- Joins a gearmotor to the drive plate of a robot cart. Datum: the plate's outer face, distances outward.
- Plate: 6.35 mm thick, a 52.5 mm bore on the axle, and four 4.5 mm holes on a 62 mm circle for M4 × 16 screws from inside.
- Gearbox: 52 mm in diameter, entering from inside. Its face has a 32 mm pilot 9.5 mm long and four M5 threads 12 deep on a 42 mm circle.
- Its shaft carries the wheel between 7.5 and 37 mm from that face. The load should act at the middle of this length.
- The tyre's centre lies at 42.7 mm.
- Room: a wheel dish 136 mm across, with a turning hub flange from 43.6 mm outward.
- Load: 140 N at the tyre, 420 N over a lip, and 10 N m of torque.
- 20 a year; road spray.

The shaft's middle is 22.25 mm from the gearbox's face. To put it under the tyre's centre, that face must stand 42.7 − 22.25 = 20.4 mm outside the plate. That calls for a cup, and I make it 20 mm deep.

The 53 mm bore clears the gearbox by 0.5 mm all round. A 6 mm floor has the 32 mm pilot hole, bored H8, and four holes for M5 × 16 screws, which leaves 10 mm of each in the gearbox. The outside is 72 mm, so the M4 threads on 62 mm sit within a 9.5 mm wall. The cup is 26 mm long and ends well short of the hub's flange.

At 10 N m each M4 screw would carry 10/(4 × 0.031) = 81 N, a small load.

It is turned from 6061. Plate face, floor and pilot are cut in one chucking, because they set the axle's direction. Both bolt circles follow on the mill. It is anodised against spray.

The part in build123d (millimetres):

```python
"""Motor mount. A cup on the drive plate; the gearbox is piloted in its floor and screwed to it"""

import math
from build123d import *

CLEAR = {3: 3.4, 4: 4.5, 5: 5.5, 6: 6.6, 8: 9}
PITCH = {3: 0.5, 4: 0.7, 5: 0.8, 6: 1, 8: 1.25}
EDGE = 0.5
PILOT_D = 32
BOLT_CIRCLE = 42
MOTOR_MOUNT_D, MOTOR_MOUNT_BORE, MOTOR_MOUNT_DEPTH, MOTOR_MOUNT_FLOOR = 72, 53, 20, 6
MOTOR_MOUNT_CIRCLE, MOTOR_MOUNT_THREAD = 62, 11
MOTOR_MOUNT_L = MOTOR_MOUNT_DEPTH + MOTOR_MOUNT_FLOOR


def polygon(points, plane=Plane.XY, radius=0):
    """A closed outline, with its corners rounded if a radius is given."""
    with BuildSketch(plane) as sketch:
        with BuildLine():
            Polyline(*points, close=True)
        make_face()
        if radius:
            fillet(sketch.vertices(), radius)
    return sketch.sketch


def half_section(points):
    """Radius and height of the corners of a round piece."""
    return polygon(points, Plane.XZ)


def circles(points, diameter, z=0):
    with BuildSketch(Plane.XY.offset(z)) as sketch:
        with Locations(*points):
            Circle(diameter / 2)
    return sketch.sketch


def polar(radius, angles):
    return [(radius * math.cos(math.radians(a)), radius * math.sin(math.radians(a))) for a in angles]


BOLTS = polar(BOLT_CIRCLE / 2, (45, 135, 225, 315))
MOTOR_MOUNT_BOLTS = polar(MOTOR_MOUNT_CIRCLE / 2, (45, 135, 225, 315))

pilot, bore, outside = PILOT_D / 2, MOTOR_MOUNT_BORE / 2, MOTOR_MOUNT_D / 2
with BuildPart() as mount:
    revolve(half_section([(bore, 0), (outside, 0), (outside, MOTOR_MOUNT_L), (pilot, MOTOR_MOUNT_L), (pilot, MOTOR_MOUNT_DEPTH), (bore, MOTOR_MOUNT_DEPTH)]), Axis.Z)
    ends, floor = mount.edges().filter_by(GeomType.CIRCLE).group_by(Axis.Z)[::2], mount.edges().filter_by(GeomType.CIRCLE).group_by(Axis.Z)[1]
    chamfer(ends[0] + ends[1] + [floor.sort_by(SortBy.RADIUS)[0]], EDGE)
    with Locations(*BOLTS):
        Hole(CLEAR[5] / 2)
    extrude(circles(MOTOR_MOUNT_BOLTS, 4), amount=MOTOR_MOUNT_THREAD, mode=Mode.SUBTRACT)
    extrude(circles(MOTOR_MOUNT_BOLTS, 4 - PITCH[4]), amount=MOTOR_MOUNT_THREAD + 3 * PITCH[4], mode=Mode.SUBTRACT)

result = mount.part
```
